- This strip ends the sounding length of a guitar's six strings and sets their height.
- It stands in a round-ended slot, 82.5 x 2.5 and 4 deep, whose floor is 6 mm above the guitar's top. It must lift out for adjustment.
- The strings cross it at 12.4 mm pitch, the outer ones 31 mm either side of the middle.
- 325 mm from the nut, the 12th fret's crown is 6.5 above the top; the saddle is 327.5 further on. At the nut the strings' undersides are 6.8 above the top.
- Wanted at the 12th fret: 2.5 to 4.5 mm of clearance, about 1 mm more under the bass string than the treble.
- Each string pulls up to 85 N and bends over the strip by about 33°.
- 5,000 a year, white, cheap.

The 12th fret is almost midway along the string, so a change at the saddle shows there at half its size. A difference of 1 mm at the fret needs about 2 mm between the outer strings here. Over 62 mm that is a slope of 1.8°.

The strip is 7 high at its middle. The outer strings then sit 14.0 and 12.0 above the top and clear the 12th fret by 3.9 and 2.9 mm before the neck bends under load.

It is 82 long and 2.45 thick, 0.05 under the slot, so it lifts out yet can't lean far. The moulding and the slot can each vary by that much, so a tight strip is sanded on its flat sides until it slides. The ends are round like the slot's. The top edges have a 1 mm radius, which leaves a narrow crown for the strings and no sharp corner to cut them.

White ABS is moulded to this shape with the gate on the hidden bottom edge. Sanding that edge lowers the strings at set-up.

The part in CadQuery (millimetres):

```python
"""Saddle: z = 0 is the slot's floor, 6 mm above the guitar's top, and the bass end is at -x."""

import cadquery as cq

SADDLE_L = 82
SADDLE_T = 2.5
SADDLE_H, SADDLE_SLOPE = 7, 1.8
PLAY = 0.1

above = (
    cq.Workplane("XY")
    .box(2 * SADDLE_L, SADDLE_L, 2 * SADDLE_H, centered=(True, True, False))
    .rotate((0, 0, 0), (0, 1, 0), SADDLE_SLOPE)
    .translate((0, 0, SADDLE_H))
)

saddle = (
    cq.Workplane("XY")
    .slot2D(SADDLE_L, SADDLE_T - PLAY / 2)
    .extrude(2 * SADDLE_H)
    .cut(above)
    .faces(">Z")
    .edges()
    .fillet(1)
)

result = saddle
```
